This part holds a bought winch and its roller fairlead on the nose of an off-road carrier.

Datum: the middle of the winch's foot, on its underside; x points forward.

- Winch foot: four M8 bolts from below, at x ±38 and y ±62. The foot reaches to x 50.
- Fairlead: its back stands upright at x 80. Two M8 screws at y ±62, 40 mm up; window 84 × 40 mm. Its rollers lie 75 mm further ahead.
- The 5.5 mm rope runs from the drum's underside through the window and must touch nothing else.
- Below: two upright 10 mm steel plates, their middles at y ±35. Behind: a steel post's face at x −103. All can be welded.
- Two 8 mm gussets at y ±42 can stand behind the fairlead.
- Pull 15.6 kN, with the rope up to 30° up or down.
- Mud and rain; 25 a year.

Winch and fairlead need two faces at a right angle, so one strip of 8 mm S355, laser-cut and folded once, serves both. It is 170 mm wide. The base runs back to the post, and the lip stands 76 mm high outside.

The inside bend radius is 12 mm, 1.5 times the thickness. The curve ends 20 mm behind the front face and the winch's foot starts at 30 mm, so the foot sits flat.

The foot gets four 9 mm holes. The fairlead's two are tapped M8 in the lip, where the 8 mm plate gives one diameter of thread.

The rope's slot is 76 × 32 mm and lies inside the fairlead's window, 3 mm below its centre, since the rope comes from under the drum. It is milled after folding: its lower edge is only 9 mm above the curve, inside the press die's mouth, and if it were cut before, the lip would bulge there, where the fairlead sits.

With the rope at 30°, 7.8 kN acts 79 mm ahead of the lip's middle. On the 94 mm of steel beside the slot alone that would be about 610 MPa, so the lip relies on both gussets.

CAD program (CadQuery, mm):

```python
"""Winch plate."""

import cadquery as cq

CLEAR = {3: 3.4, 4: 4.5, 5: 5.5, 6: 6.6, 8: 9, 10: 11, 12: 13.5, 16: 16.5}
RECEIVER = 60
WINCH_X = -1580
WINCH_Z = 834
WINCH_FOOT = 60
WINCH_HOLES = (76, 124)
WINCH_PLATE_T, WINCH_PLATE_X, WINCH_PLATE_HALF, WINCH_PLATE_TOP = 8, -1660, 85, 842
WINCH_PLATE_Z, WINCH_PLATE_BEND = WINCH_Z - WINCH_FOOT - WINCH_PLATE_T, 1.5 * WINCH_PLATE_T
FAIRLEAD_Z = 814
FAIRLEAD_SCREW_Y = 62
ROPE_SLOT = (76, 32)
ROPE_SLOT_Z = 811
MAST_X = -1447


def make_winch_plate():
    """Winch foot 76 x 124, four M8. Drawn in the carrier's coordinates: the middle of the foot's underside
    lies at (-1580, 0, 774), and forward is -x."""
    front, rear = WINCH_PLATE_X, MAST_X - RECEIVER / 2
    inner_x, inner_z = front + WINCH_PLATE_T, WINCH_PLATE_Z + WINCH_PLATE_T
    rope_slot = cq.Sketch().rect(*ROPE_SLOT).vertices().fillet(8)
    return (
        cq.Workplane("XZ")
        .polyline([
            (rear, WINCH_PLATE_Z),
            (front, WINCH_PLATE_Z),
            (front, WINCH_PLATE_TOP),
            (inner_x, WINCH_PLATE_TOP),
            (inner_x, inner_z),
            (rear, inner_z),
        ])
        .close()
        .extrude(WINCH_PLATE_HALF, both=True)
        .edges(cq.selectors.NearestToPointSelector((inner_x, 0, inner_z)))
        .fillet(WINCH_PLATE_BEND)
        .edges(cq.selectors.NearestToPointSelector((front, 0, WINCH_PLATE_Z)))
        .fillet(WINCH_PLATE_BEND + WINCH_PLATE_T)
        .copyWorkplane(cq.Workplane("XY", origin=(WINCH_X, 0, WINCH_PLATE_Z)))
        .rarray(*WINCH_HOLES, 2, 2)
        .circle(CLEAR[8] / 2)
        .cutBlind(WINCH_PLATE_T)
        .copyWorkplane(cq.Workplane("YZ", origin=(front, 0, 0)))
        .pushPoints([(-FAIRLEAD_SCREW_Y, FAIRLEAD_Z), (FAIRLEAD_SCREW_Y, FAIRLEAD_Z)])
        .circle(8 / 2)
        .cutBlind(WINCH_PLATE_T)
        .copyWorkplane(cq.Workplane("YZ", origin=(front, 0, ROPE_SLOT_Z)))
        .placeSketch(rope_slot)
        .cutBlind(WINCH_PLATE_T)
    )


result = make_winch_plate()
```
